Each lift motor of a drone stands on top of a thin-walled carbon boom. Design the seat between them. Datum: the boom's top line, under the motor's axis.
- The boom's top is round, with a radius of 22 mm. It has two holes for M6 screws from above, 43 mm before and behind the axis, and a 12 mm hole on the axis for the motor's leads.
- The motor has a flat base, 64 mm across, with four M4 threads 9 mm deep on a 30 mm circle, at 45° to the boom. Its leads leave through the middle.
- The motor is fitted to the seat first. The M6 screws must then be reachable beside it; the motor is 70 mm across at its widest.
- Thrust is 110 N upward and torque 3.4 N m.
- Rain and vibration.
- 240 a year.

The seat turns a round crown into a flat, and has to stay true under vibration. It is milled from 6061 flat bar in two set-ups. It is painted, because bare aluminium corrodes against carbon.

It is 102 mm long, so both M6 screws lie clear of the motor, and 32 mm wide in the middle, tapering to round ends. The hollow below has the boom's 22 mm radius and reaches 5.5 mm down its sides, so the seat can't rock.

Over the crown it is 6 mm thick. That just hides the motor's screws: they go in from below, grip 2.8 mm and have their heads in 7.5 mm bores, about 0.4 mm clear of the boom.

Thrust bends it between the M6 screws: 55 N × 32.4 mm = 1,780 N mm at the motor screws. The middle strip there, about 14 × 6 mm, would alone see some 20 MPa. The torque puts only 3,400 / 86 = 40 N on each M6 screw.

The model, in FreeCAD:

```python
"""Motor seat. Its top is at z = 0; the hollow below sits on the boom."""

import math
import FreeCAD as App
import Part
from FreeCAD import Vector

CLEAR = {2: 2.4, 3: 3.4, 4: 4.5, 5: 5.5, 6: 6.6}  # ISO 273 clearance holes
BOOM_Z = 409
BOOM_W = 44
BOOM_H = 62
BOOM_TOP = BOOM_Z + BOOM_H / 2
SEAT_TOP = 446
SEAT_W, SEAT_L, SEAT_WAIST, SEAT_BOTTOM, SEAT_SCREW, SEAT_LEAD_D, SEAT_BORE_D = 32, 102, 24, 434.5, 43, 12, 7.5
MOTOR_PCD = 30
MOTOR_SCREW_GRIP = 2.8
Y = Vector(0, 1, 0)
Z = Vector(0, 0, 1)


def sin(degrees):
    return math.sin(math.radians(degrees))


def cos(degrees):
    return math.cos(math.radians(degrees))


def bore(shape, starts, way, d, length):
    """Cut a cylinder from each of a list of points."""
    return shape.cut([Part.makeCylinder(d / 2, length, Vector(*p), way) for p in starts])


def circle_of(count, d, start=0):
    return [(d / 2 * cos(start + 360 * k / count), d / 2 * sin(start + 360 * k / count)) for k in range(count)]


def holes(shape, places, d):
    return bore(shape, [(x, y, 0) for x, y in places], -Z, d, SEAT_H)


MOTOR_HOLES = circle_of(4, MOTOR_PCD, 45)
SEAT_H, SEAT_R, SEAT_AXIS = SEAT_TOP - SEAT_BOTTOM, 8, BOOM_TOP - BOOM_W / 2 - SEAT_TOP


def seat_plan():
    x, y, end = SEAT_W / 2 - SEAT_R, SEAT_WAIST / 2, SEAT_L / 2 - SEAT_R
    points = [(x, -y), (x, y), (0, end), (-x, y), (-x, -y), (0, -end)]
    outline = Part.makePolygon([Vector(px, py, 0) for px, py in points + points[:1]])
    return Part.Face(outline).makeOffset2D(SEAT_R)


seat = seat_plan().extrude(Vector(0, 0, -SEAT_H))
seat = holes(seat, [(0, 0)], SEAT_LEAD_D)
seat = holes(seat, [(0, SEAT_SCREW), (0, -SEAT_SCREW)], CLEAR[6])
seat = holes(seat, MOTOR_HOLES, CLEAR[4])
seat = bore(seat, [(0, -SEAT_L, SEAT_AXIS)], Y, BOOM_W, 2 * SEAT_L)
seat = bore(seat, [(x, y, -MOTOR_SCREW_GRIP) for x, y in MOTOR_HOLES], -Z, SEAT_BORE_D, SEAT_H)

result = seat
Part.show(result)
```
